Background: a camera board nods on a horizontal hinge between two fixed uprights. This part connects the board to the hinge and ends the upward travel. Distances are from the hinge axis, with the camera upright.

Requirements:
- Mounting face 5.4 mm ahead of the axis. Two M3 × 5 screws, 7 mm apart at hinge height, arrive through 3.2 mm of board and spacer.
- Uprights 1.5 mm thick, inner faces 21.1 mm apart. A shoulder screw enters each from outside, with a Ø4 × 2.5 shoulder and an M3 × 2.5 thread. It must be fast in this part and leave equal room on both sides of the upright.
- Both pivots in line.
- A deck lies 5.4 mm below the axis, from 2.5 mm behind it. Contact with the deck must stop the camera at 38° back, against 0.16 N m.
- Room: 11 mm behind the axis and 4.8 mm above it.
- Indoor use; 3,000 a year.

Both pivots have to share one line, so I make one U rather than two brackets. It is laser-cut from 1.5 mm DC01, bent, and only then drilled and tapped, with all four holes in one jig. Zinc plating follows.

A 2.5 mm shoulder on a 1.5 mm upright leaves 0.5 mm on each side, which puts the cheeks' outer faces 20.1 mm apart. Each M3 hole has three turns of thread, and the shoulder seats against the cheek. The U is 6.4 mm high, so 1.7 mm of steel remains above and below a pivot thread.

One cheek grows a tail for the stop. Its round end, 1.5 mm in radius, is centred 7.5 mm from the axis and 6.7° above level. At 38° back it has swung down to touch the deck 6.4 mm behind the axis. The force there is 160 / 6.4 = 25 N, in the plane of the cheek, where sheet is stiffest. The other cheek needs no tail.

CAD program (OpenSCAD, mm):

```openscad
// Camera yoke. A steel U behind the camera board and its spacer, which holds both pivot screws in line. The hinge is y, and the camera looks to -x.

$fn = 96;
eps = 0.01;

TILT_UP = 38;
ANGLE_LEG = 8.7;
ANGLE_W = 6.4;
ANGLE_T = 1.5;
ANGLE_HOLE = 5.4;
ANGLE_BEND_R = 1;
ANGLE_CORNER_R = 0.8;
M3 = 3;
TAIL_L = 7.5;  // on the cheek at +y
TAIL_R = 1.5;
UPRIGHT_Y = 10.55;  // inner face of an upright
SHOULDER_L = 2.5;
TAB_HOLE_X = 3.5;
CHEEK_Y = UPRIGHT_Y - (SHOULDER_L - ANGLE_T) / 2;  // outer face of the yoke: 0.5 of room on both sides of each eye takes the scatter of bends and holes
TAIL_RISE = TILT_UP - asin((ANGLE_HOLE - TAIL_R) / TAIL_L);  // the tail meets the deck: the upper stop

bend = ANGLE_T + ANGLE_BEND_R;

function polar(radius, degrees) = radius * [cos(degrees), sin(degrees)];

// The yoke from the side, deck included: x backward and y up from the hinge.
module cheek_outline(tail) {
    start = -ANGLE_HOLE - eps;
    end = ANGLE_LEG - ANGLE_HOLE;
    hull() {
        translate([start, -ANGLE_W / 2])
            square([end - start - (tail ? 0 : ANGLE_CORNER_R), ANGLE_W]);
        if (tail)
            translate(polar(TAIL_L, TAIL_RISE))
                circle(TAIL_R);
        else
            for (side = [-1, 1])
                translate([end - ANGLE_CORNER_R, side * (ANGLE_W / 2 - ANGLE_CORNER_R)])
                    circle(ANGLE_CORNER_R);
    }
}

module rounded_rectangle(length, width, r) {
    offset(r = r)
        offset(delta = -r)
            translate([0, -width / 2])
                square([length, width]);
}

// The bent U from above, with legs longer than the cheeks.
module section() {
    length = ANGLE_HOLE + TAIL_L + TAIL_R + bend;
    translate([-ANGLE_HOLE, 0])
        difference() {
            rounded_rectangle(length, 2 * CHEEK_Y, bend);
            translate([ANGLE_T, 0])
                rounded_rectangle(length, 2 * (CHEEK_Y - ANGLE_T), ANGLE_BEND_R);
        }
}

module yoke() {
    difference() {
        intersection() {
            linear_extrude(ANGLE_W + 2, center = true)
                section();
            union() {
                rotate([90, 0, 0])
                    linear_extrude(CHEEK_Y + eps)
                        cheek_outline(tail = false);
                translate([0, CHEEK_Y + eps, 0])
                    rotate([90, 0, 0])
                        linear_extrude(CHEEK_Y + 2 * eps)
                            cheek_outline(tail = true);
            }
        }

        // pivot screws
        rotate([90, 0, 0])
            cylinder(d = M3, h = 2 * (CHEEK_Y + eps), center = true);

        // camera screws in the deck
        for (side = [-1, 1])
            translate([-ANGLE_HOLE - eps, side * TAB_HOLE_X, 0])
                rotate([0, 90, 0])
                    cylinder(d = M3, h = ANGLE_T + 2 * eps);
    }
}

yoke();
```
